In a 25 kN screw jack this wheel takes the drive from a worm and moves a Tr30x6 lifting screw that passes along its axis without turning. Measured from the wheel's middle plane, two thrust ball bearings 40 x 60 x 13 lie with their inner faces at 14 mm and their outer faces at 27 mm on either side; beyond them, 38 mm bores in the housing run from 27 to 36 mm and take side force. The worm's axis crosses at 45 mm in the middle plane: single start, right-hand, module 2.5, 20 degree flanks, lead angle 4.8 degrees, 29.8 mm pitch diameter, and the ratio is 24:1. The room between the bearings is 74 mm across and filled with grease. The screw loads the wheel with 25 kN either way at rest and about 8 kN at 57 rpm. We need 1,000 a year, and our hobbing machine can only feed straight through.

Wheel and nut are one piece, so its material must slide well on steel at both places: aluminium bronze, from a cast blank turned all over. The nut thread runs through both hubs. Its 62 mm between chamfers give ten turns of 254 mm², or about 10 MPa at 25 kN.

Collars of 52 mm back the bearings at 14 mm from the middle. The hubs are 40 mm for the bearings, then 37.94 mm, which leaves 0.06 mm to run in the housing bores. The thinnest wall over the nut thread is there, 3.5 mm.

The 22 mm face has a throat of 12.4 mm radius, and the 24 gaps wrap the worm so that the teeth bear on lines. A straight-fed hob cannot cut that form, so the gaps are milled on five axes, slow as that is. Two 3 mm holes through the hubs, level with the balls, let grease from the bearings reach the thread.

The part in build123d (millimetres):

```python
"""Worm wheel."""

from math import acos, asin, cos, pi, radians, sin, sqrt, tan
from build123d import *

EDGE = 0.5                                  # broken edges
K6 = 0.01
RUNNING = 0.06
MODULE, TEETH, PRESSURE_ANGLE, LEAD_ANGLE, BACKLASH = 2.5, 24, 20, 4.8, 0.2
CENTRES, WORM_Z = 45, 45
WORM_LEAD = pi * MODULE / cos(radians(LEAD_ANGLE))
WHEEL_D = WORM_LEAD * TEETH / pi
WORM_D = 2 * CENTRES - WHEEL_D
WHEEL_OUTSIDE, WHEEL_FACE, THROAT_R, HOB_R = 67, 22, WORM_D / 2 - MODULE, WORM_D / 2 + 1.25 * MODULE
TR_LEAD = 6
TR_ANGLE = 30
TR_FLOOR = 2
NUT_BORE, NUT_ROOT = 24, 31
CLEVIS_L = 75
THRUST = (40, 60, 13)                       # ISO 104, 51108
COLLAR_D, COLLAR_Z, HUB_Z, JOURNAL_D, JOURNAL_Z = 52, 14, 25, 38, 35
NUT_CHAMFER = 4
GREASE_D, GREASE_Z = 3, 20.5                # grease goes through the thrust bearings and these holes to the nut
HUB = [((JOURNAL_D - RUNNING) / 2 - EDGE, JOURNAL_Z), ((JOURNAL_D - RUNNING) / 2, JOURNAL_Z - EDGE), ((JOURNAL_D - RUNNING) / 2, HUB_Z + 1),
       ((THRUST[0] + K6) / 2, HUB_Z - 1), ((THRUST[0] + K6) / 2, COLLAR_Z), (COLLAR_D / 2, COLLAR_Z), (COLLAR_D / 2, WHEEL_FACE / 2)]
SOLE_Z = 215
NUT_PHASE = (CLEVIS_L + TR_LEAD / 2 - SOLE_Z - WORM_Z) % TR_LEAD
ON_HUBS = [Location((way * THRUST[0] / 2, 0, way * GREASE_Z), (0, way * 90, 0)) for way in (1, -1)]


def groove_turn(floor_r, mouth_r, floor_w, angle, lead):
    """One right-hand turn of a thread's groove, starting on +X at z = 0."""
    mouth_w = floor_w + 2 * abs(mouth_r - floor_r) * tan(radians(angle / 2))
    with BuildPart() as turn:
        with BuildSketch(Plane.XZ):
            Polygon((floor_r, -floor_w / 2), (mouth_r, -mouth_w / 2), (mouth_r, mouth_w / 2), (floor_r, floor_w / 2), align=None)
        sweep(path=Edge.make_helix(lead, lead, floor_r), is_frenet=True)
    return turn.part


def flank_point(r, z, side):
    """Where a flank of the wheel passes the radius r at the height z: as far round as the worm's thread sweeps there, rolling as a rack."""
    near, far, angles = CENTRES - r, sqrt(HOB_R ** 2 - z ** 2), []
    for across in (near + (far - near) * k / 40 for k in range(41)):
        worm_r, turn = sqrt(across ** 2 + z ** 2), acos(min(1, (CENTRES - across) / r))
        along = WORM_LEAD / 4 + BACKLASH / 2 - (worm_r - WORM_D / 2) * tan(radians(PRESSURE_ANGLE)) + side * WORM_LEAD * asin(z / worm_r) / (2 * pi)
        angles.append(2 * along / WHEEL_D + abs(turn - 2 * r * sin(turn) / WHEEL_D))
    return r * cos(max(angles)), side * r * sin(max(angles))


def tooth_gap():
    """One gap on +X. It wraps the worm, which so bears on a line across the face."""
    with BuildPart() as gap:
        for z in (k * (WHEEL_FACE + 1) / 8 for k in range(-4, 5)):
            radii = [CENTRES - sqrt(HOB_R ** 2 - z ** 2) + 2.6 * MODULE * (k / 7) ** 2 for k in range(8)]
            with BuildSketch(Plane.XY.offset(z)):
                with BuildLine():
                    left, right = (Spline([flank_point(r, z, side) for r in radii]) for side in (1, -1))
                    Line(left @ 0, right @ 0)
                    Line(left @ 1, right @ 1)
                make_face()
        loft()
    return gap.part


with BuildPart() as wheel:
    with BuildSketch(Plane.XZ):
        Polygon((NUT_BORE / 2, 0), (WHEEL_OUTSIDE / 2, 0), (WHEEL_OUTSIDE / 2, WHEEL_FACE / 2), *HUB[::-1],
                (NUT_BORE / 2 + NUT_CHAMFER, JOURNAL_Z), (NUT_BORE / 2, JOURNAL_Z - NUT_CHAMFER), align=None)
        mirror(about=Plane.XZ)
        with Locations((CENTRES, 0)):
            Circle(THROAT_R, mode=Mode.SUBTRACT)
    revolve(axis=Axis.Z)
    # the gaps have the form that a plunged worm hob leaves, but are milled on five axes
    with PolarLocations(0, TEETH, start_angle=180 / TEETH):
        add(tooth_gap(), mode=Mode.SUBTRACT)
    with Locations(*[(0, 0, k * TR_LEAD + NUT_PHASE) for k in range(-7, 7)]):
        add(groove_turn(NUT_ROOT / 2, NUT_BORE / 2 - 0.3, TR_FLOOR, TR_ANGLE, TR_LEAD), mode=Mode.SUBTRACT)
    with Locations(*ON_HUBS):
        Hole(GREASE_D / 2, (THRUST[0] - NUT_BORE) / 2 + 1)

result = wheel.part
```
